Staff who change the lamps of a photometer lift this enclosure off by hand; in use it surrounds a 30 W and a 20 W lamp, lets their warm air out, and lets no direct light reach the vents high in the rear of the outer cover. It stands on the bed in an opening 117 mm in x by 111 mm in y and 2.5 mm deep; from that opening's centre, a 12 mm beam leaves toward +y at x = 6.6, 24.5 mm up, an earthing spring presses the +x side with 2 N at y = −35, 18 mm up, a thermal cut-out faces that side at y = −25, 52 mm up, and a baffle is screwed on top with two M3 screws at x = −16 and −30, y = 30. The lamps reach 67 mm up, terminals reach y = 53, the cover leaves 90 mm, and we build 1,500 a year.

One blank of 1 mm 5052 aluminium, laser cut and bent, gives a roof and four walls. The corners stay open by about 1.4 mm, which saves welding.

At 116 × 110 mm it has 0.5 mm of play all round in its opening, so it drops in and lifts out freely. The 76 mm height puts the roof's underside 8 mm above the taller lamp. The beam's hole is 18 mm, which leaves 3 mm around the 12 mm beam.

Warm air leaves through three slots, 55 × 3 mm, in each x wall: 6 × 55 × 3 = 990 mm² in all. They face sideways, so no lamp shines straight through them at the rear vents. They lie 51 to 68 mm above the bed, and one set blows toward the cut-out. Two 3.4 mm holes in the roof take the baffle's screws.

Black anodising absorbs stray light. It is masked where the earthing spring touches, because the oxide insulates.

Staff must be warned that the shield is hot. If half of the lamps' 50 W leaves through its 0.047 m² of roof and walls at about 10 W/m²K, it runs 25 / (0.047 × 10) = 53 K above the air around it. That is near 80 °C in a 25 °C room, and metal burns at a touch from about 65 °C. So the roof bears a 25 mm hot-surface label, centred at x = 0, y = −35, clear of the baffle. It is polyester, with an adhesive rated for 120 °C.

A label doesn't cool the metal, so we ask the writer of the lamp-changing instructions to have staff let the shield cool for 15 minutes with the lamps off. Its 118 g of aluminium store about 106 J/K and shed 0.47 W/K, which gives a time constant of 106 / 0.47 = 226 s, or under 4 minutes. The rest of the 15 allows for the heat left in the lamps and the bed.

CAD program (build123d, mm):

```python
"""Lamp shield."""

from math import cos, radians, sin
from build123d import *

ADD = Mode.ADD
CUT = Mode.SUBTRACT


def polar(r, angle, centre=(0, 0)):
    return centre[0] + r * cos(radians(angle)), centre[1] + r * sin(radians(angle))


SEAM = 74
GROOVES = [-203 + 14.7 * k for k in range(13)]
FASTENER = (GROOVES[10], 57)
BEAM_Y = 292
BEAM_Z = 98.5
BEAM_H = BEAM_Z - SEAM
GRATING = (-180, BEAM_Y)
DEVIATION = 30
ARM = 120
FOLD_ARM = 70
FOLD = polar(FOLD_ARM, -DEVIATION, GRATING)
SOURCE = (FOLD[0], 60)
FILTER_R = 17
SHIELD = (-184, -68, 27, 137)
SHIELD_H = 76
SLITS = [(FOLD[0], FOLD[1] - (ARM - FOLD_ARM), 90), (GRATING[0] + ARM, BEAM_Y, 180)]
LENS_BLOCKS = [(28.6, BEAM_Y, 180), (170.4, BEAM_Y, 0)]
FILTER_BRACKET = (-40, BEAM_Y - FILTER_R, 0)
LATCH_BRACKET, PORT_BLANK, BAFFLE = (FASTENER[0] + 15, FASTENER[1], 0), (24, 174, -90), (-149, 100, 90)
FOOT_HOLES = [(12, -7), (12, 7)]
BRACKET_SCREWS, SLIT_SCREWS, BLOCK_SCREWS, BAFFLE_SCREWS = ([polar(v, a + 90, polar(u, a, (x, y))) for x, y, a in places for u, v in FOOT_HOLES]
                                                            for places in ([FILTER_BRACKET, LATCH_BRACKET, PORT_BLANK], SLITS, LENS_BLOCKS, [BAFFLE]))


def pull(sketch, amount, draft=0, mode=ADD, on=Plane.XY):
    """Extrudes a sketch from a plane; it narrows by the draft on its way."""
    solids = [Solid.extrude(face, (0, 0, amount)) for face in sketch.faces()]
    if draft:
        solids = [s.draft([f for f in s.faces() if abs(f.normal_at().Z) < 0.5], Plane.XY, draft if amount > 0 else -draft) for s in solids]
    add([on * s for s in solids], mode=mode)


def prism(points, z0, z1, draft=0, r=0, grow=0, mode=ADD, on=Plane.XY):
    with BuildSketch() as s:
        Polygon(*points, align=None)
        if grow:
            offset(amount=grow, kind=Kind.INTERSECTION)
        if r:
            fillet(s.vertices(), r)
    pull(s.sketch, z1 - z0, draft, mode, on.offset(z0))


def block(x0, x1, y0, y1, *args, **more):
    prism([(x0, y0), (x1, y0), (x1, y1), (x0, y1)], *args, **more)


def posts(places, d, z0, z1, draft=0, mode=ADD, on=Plane.XY):
    with BuildSketch() as s:
        with Locations(*places):
            Circle(d / 2)
    pull(s.sketch, z1 - z0, draft, mode, on.offset(z0))


def holes(places, d, z0, z1, draft=0, on=Plane.XY):
    posts(places, d, z0, z1, draft, CUT, on)


def folded(path, t, width, r=None, turns=(0,)):
    """A strip of sheet along a middle line in x and z, at each of the turns about z."""
    with BuildSketch() as s:
        with BuildLine():
            FilletPolyline(*path, radius=(r or t) + t / 2)
        trace(line_width=t)
    strip = Plane.XZ.offset(-width / 2) * Solid.extrude(s.face(), (0, 0, width))
    add([Rot(Z=a) * strip for a in turns])


SIDE, REAR = Plane.YZ, Plane.XZ  # sketches in (y, z) run along +x, those in (x, z) along -y

x, y, t = (SHIELD[1] - SHIELD[0]) / 2, (SHIELD[3] - SHIELD[2]) / 2, 1
with BuildPart() as p:  # drawn on its roof, which bears a hot-surface label
    for half, other, turn in ((x, y, 0), (y, x, 90)):
        folded([(t / 2 - half, SHIELD_H), (t / 2 - half, t / 2), (half - t / 2, t / 2), (half - t / 2, SHIELD_H)], t, 2 * other - 4 * t, turns=[turn])
    holes([(SOURCE[0] - SHIELD[0] - x, SHIELD_H - BEAM_H)], 18, y - t, y, on=REAR)
    holes([(u - SHIELD[0] - x, SHIELD[2] + y - v) for u, v in BAFFLE_SCREWS], 3.4, 0, t)
    for k in range(3):  # warm air leaves sideways, so that no direct light reaches the vents
        block(-10, 45, 8 + 7 * k, 11 + 7 * k, -x, x, r=1, mode=CUT, on=SIDE)

result = p.part
```
